The rider's feet stand on this part of a folding wheelchair. It turns over through 180 degrees to stow on the chassis. Sizes are from its pivot axis, in the position of use.

- Two side arms carry it, welded on, with 354 mm between their inner faces. They reach 182 mm ahead of the axis, from 12 mm below it to 12 mm above.
- The feet stand level with the arms' top edge and mustn't slip back off it.
- Load: the legs of a 159 kg rider, about 520 N.
- Stowed, it lies upside down. A tube then limits its reach to 187 mm from the axis, and a guard sheet limits anything above the tread to 46 mm from the axis. From 120 to 180 mm ahead of the axis nothing may stand above the tread, as the arms' top edges then rest on a cross tube.
- Rain and wet shoes; 500 a year.

A flat sheet between the arms would sag at its free edge, so I fold a pan from 2.5 mm 5052-H32, which bends at a 3 mm radius without cracking and welds to the arms. It is laser-cut and takes two folds.

The tread is 168 mm deep. At the toe the sheet turns down 24 mm, level with the arms' edges. Even if this flange alone carried half the load, 260 x 354 / 8 = 11.5 N m over its 240 mm³ is 48 MPa. At the heel the sheet turns up 30 mm as a stop. It ends 42 mm above the axis, so 4 mm stays free over the guard when stowed. Its two upper corners stand bare beside the rider's ankles, where square ones can cut, so they are cut to a 10 mm radius and the stop's free edge is deburred.

Twenty-one holes of 12 mm let water out.

The model, in build123d:

```python
"""Footrest. A folded pan with a heel stop, between two arms. Drawn as stowed, upside down: the pivot axis is Z, the toe points to -X and the tread's upper face to -Y."""

import math
from build123d import *

FOOT_L = 168
FOOT_Y = 185
FOOT_H = 12
FOOT_T = 2.5
FOOT_HEEL, HEEL_STOP, FOOT_ARM_T = -14, 30, 8


def rounded_path(corners, radii, closed):
    """Lines through the corners, joined by arcs of the radii."""
    stops = []
    for k, (corner, radius) in enumerate(zip(corners, radii)):
        if not radius:
            stops.append((corner, None, corner))
            continue
        back, on = (corners[k - 1] - corner).normalized(), (corners[(k + 1) % len(corners)] - corner).normalized()
        half = math.radians(back.get_angle(on)) / 2
        reach = radius / math.tan(half)
        stops.append((corner + back * reach, corner + (back + on).normalized() * (radius / math.sin(half) - radius), corner + on * reach))
    edges = []
    for (start, middle, end), after in zip(stops, stops[1:] + [stops[0] if closed else None]):
        if middle is not None:
            edges.append(Edge.make_three_point_arc(start, middle, end))
        if after and (after[0] - end).length > 1e-5:
            edges.append(Edge.make_line(end, after[0]))
    return Wire(edges)


def outline(*corners):
    """A face from corners (x, y) or (x, y, radius)."""
    if sum(a[0] * b[1] - a[1] * b[0] for a, b in zip(corners, corners[1:] + corners[:1])) < 0:
        corners = corners[::-1]
    return Face(rounded_path([Vector(*c[:2]) for c in corners], [c[2] if len(c) > 2 else 0 for c in corners], True))


def bent_strip(points, thickness, radius):
    """Edge view of a bent sheet. One face runs through the points, and the metal lies to its left."""
    ways = [(Vector(*b) - Vector(*a)).normalized() for a, b in zip(points, points[1:])]
    near, far = [], []
    for point, before, after in zip(points, ways[:1] + ways, ways + ways[-1:]):
        turn = before.cross(after).Z
        across = Vector(-before.Y - after.Y, before.X + after.X) * (thickness / (1 + before.dot(after)))
        radii = (0, 0) if abs(turn) < 1e-6 else (radius + thickness, radius) if turn > 0 else (radius, radius + thickness)
        near.append((*point, radii[0]))
        far.append((point[0] + across.X, point[1] + across.Y, radii[1]))
    return outline(*near, *far[::-1])


toe = FOOT_HEEL - FOOT_L
with BuildPart() as rest:
    extrude(bent_strip([(toe, FOOT_H), (toe, -FOOT_H), (FOOT_HEEL, -FOOT_H), (FOOT_HEEL, -FOOT_H - HEEL_STOP)], FOOT_T, 3), FOOT_Y - FOOT_ARM_T, both=True)
    fillet(rest.edges().filter_by(Axis.X).group_by(Axis.Y)[0], 10)  # the heel stop's upper corners, beside the ankles; its free edge is deburred
    with BuildSketch(Plane.XZ.offset(FOOT_H)):  # drain holes
        with Locations((FOOT_HEEL - FOOT_L / 2, 0)):
            with GridLocations(50, 50, 3, 7):
                Circle(6)
    extrude(amount=FOOT_T, both=True, mode=Mode.SUBTRACT)

result = rest.part
```
